Design the back wall of a small blower's scroll, to which the motor's face is screwed. Seen from the inlet, with x right and y up from the shaft, it joins a 1.2 mm steel strip whose edge lies 4 mm in front of the scroll's rear plane and whose outer face follows arcs of 142.8, 130.8, 116.8 and 106.8 mm about (7, -5), (7, 7), (-7, 7) and (-7, -3), a quarter turn each from 0° but the last ending at 297°, then a tongue of radius 11.2 about (61, -100.8) and neck walls at x = 72.2 and 149.8, ending at y = -129. The back wall itself ends at y = -127.5, where it is welded to the top of a 2.5 mm outlet flange. The motor's 90 mm face lies 12 mm behind the rear plane, with a 60 mm spigot and four M5 threads on a 75 mm circle at 45°; a stand carries its weight, leaving 2.2 N m of torque, and an M4 earth stud must clear its terminal box, 87 mm wide and 104 mm high above the shaft. Yearly need: 10,000.

A flat 1.2 mm wall would be limp round the motor, and the motor's face lies 12 mm back anyway. I use that depth for a cone, pressed in the same draw from DC01 steel: 200 mm across at its foot and 96 mm at the seat. Its slope is only 13°, so the sheet stretches little, and the seat holds the whole 90 mm face.

The spigot hole is 60.3 mm and centres the motor within 0.15 mm. Four 5.5 mm holes take the screws; 2.2 N m at a radius of 37.5 mm is only 15 N on each. The earth stud's 4 mm hole is at (-65, 90), on flat sheet outside the cone and 19.5 mm clear of the terminal box.

A 15 mm skirt laps the strip by 11 mm for a seam weld. Round the tongue it drops to 5 mm, because a full skirt would need more sheet than there is inside that radius. The 1 mm of lap left there is too narrow for the seam weld, so a short TIG fillet closes it. The motor seat, the earth stud's thread and the sheet round it are masked when the shell is powder-coated, so that the earth wire's lug meets bare metal.

The model, in CadQuery:

```python
"""Rear shell."""

from math import atan2, cos, radians, sin, tan
import cadquery as cq

AXIS_H = 130  # shaft above the flange's underside
SHELL_T = 1.2
EDGE_R = 4
SKIRT_H = 15  # the shells' drawn edge, which laps the wrap
SPIRAL_X, SPIRAL_Y = 7, -5  # centre of the first quarter of the spiral
SPIRAL_R = (144, 132, 118, 108)  # its four arcs, from the neck round to the tongue
TONGUE_R, TONGUE_START = 10, 297  # the last arc ends at this angle
NOTCH_H, NOTCH_W, NOTCH_L, NOTCH_R = 5, 25, 28, 8  # the skirts are cut back round the tongue, where they stretch most
NECK_W = 80
NECK_OUT = SPIRAL_X + SPIRAL_R[0]
NECK_IN = NECK_OUT - NECK_W
SEAT_D, SEAT_FOOT_D, SEAT_H = 96, 200, 12  # conical seat: stiffens the rear shell round the motor's face
EARTH_X, EARTH_Y = -65, 90  # clinch stud that bonds the scroll to the motor's earth
FLANGE_T = 2.5
MOUTH = AXIS_H - FLANGE_T
M4 = 4
M5_CLEAR = 5.5
SPIGOT_D = 60
MOTOR_CIRCLE = 75
SPIGOT_HOLE = SPIGOT_D + 0.3


def polar(r, angle):
    return cq.Vector(r * cos(radians(angle)), r * sin(radians(angle)))


def spiral_centres():
    centres = [cq.Vector(SPIRAL_X, SPIRAL_Y)]
    for k in range(3):
        centres.append(centres[k] + polar(SPIRAL_R[k] - SPIRAL_R[k + 1], 90 * (k + 1)))
    return centres


def tongue_corner(inset=0):
    """Where the tangent at the spiral's end meets the neck's inner side."""
    start = spiral_centres()[3] + polar(SPIRAL_R[3] - inset, TONGUE_START)
    way = polar(1, TONGUE_START + 90)
    return start + way * ((NECK_IN + inset - start.x) / way.x)


def scroll_outline(inset=0):
    """Four tangent arcs, the tongue and the neck, which ends at MOUTH below the shaft."""
    corner = tongue_corner(inset)
    outline = cq.Workplane("XY", origin=(0, 0, inset)).moveTo(NECK_OUT - inset, SPIRAL_Y)
    for k, centre in enumerate(spiral_centres()):
        r = SPIRAL_R[k] - inset
        sweep = min(90, TONGUE_START - 90 * k)
        middle = centre + polar(r, 90 * k + sweep / 2)
        end = centre + polar(r, 90 * k + sweep)
        outline = outline.threePointArc((middle.x, middle.y), (end.x, end.y))
    return (
        outline.lineTo(corner.x, corner.y)
        .lineTo(corner.x, -MOUTH)
        .lineTo(NECK_OUT - inset, -MOUTH)
        .close()
    )


def tongue_notch():
    """What two side punches cut from a shell's skirt round the tongue."""
    corner = tongue_corner()
    return (
        cq.Workplane("XY", origin=(corner.x, corner.y, NOTCH_H))
        .box(2 * NOTCH_W, 2 * NOTCH_L, SKIRT_H, centered=(True, True, False))
        .faces("<Z")
        .edges()
        .fillet(NOTCH_R)
    )


def scroll_form(inset=0):
    """The solid that the shell wraps: its face at z = 0, its skirt toward +z."""
    corner = tongue_corner(inset)
    shift = inset * tan(atan2(2 * SEAT_H, SEAT_FOOT_D - SEAT_D) / 2)
    seat = cq.Solid.makeCone(
        SEAT_D / 2 - shift, SEAT_FOOT_D / 2 - shift, SEAT_H, pnt=cq.Vector(0, 0, inset - SEAT_H)
    )
    return (
        scroll_outline(inset)
        .extrude(SKIRT_H - inset)
        .edges(cq.selectors.NearestToPointSelector((corner.x, corner.y, (SKIRT_H + inset) / 2)))
        .fillet(TONGUE_R + inset)
        # the face's rim, but for the mouth
        .faces("<Z")
        .edges("not <Y")
        .fillet(EDGE_R - inset)
        .union(cq.Workplane(obj=seat))
        .faces("<Z")
        .edges()
        .fillet(EDGE_R - inset)
        # the seat's foot
        .edges(cq.selectors.NearestToPointSelector((0, 0, inset)))
        .fillet(EDGE_R - SHELL_T + inset)
    )


shell = scroll_form().cut(scroll_form(SHELL_T)).cut(tongue_notch())

result = (
    shell.copyWorkplane(cq.Workplane("XY", origin=(0, 0, SKIRT_H)))
    .pushPoints([(0, 0)])
    .hole(SPIGOT_HOLE)
    .pushPoints([(EARTH_X, EARTH_Y)])
    .hole(M4)
    .polarArray(MOTOR_CIRCLE / 2, 45, 360, 4)
    .hole(M5_CLEAR)
)
```
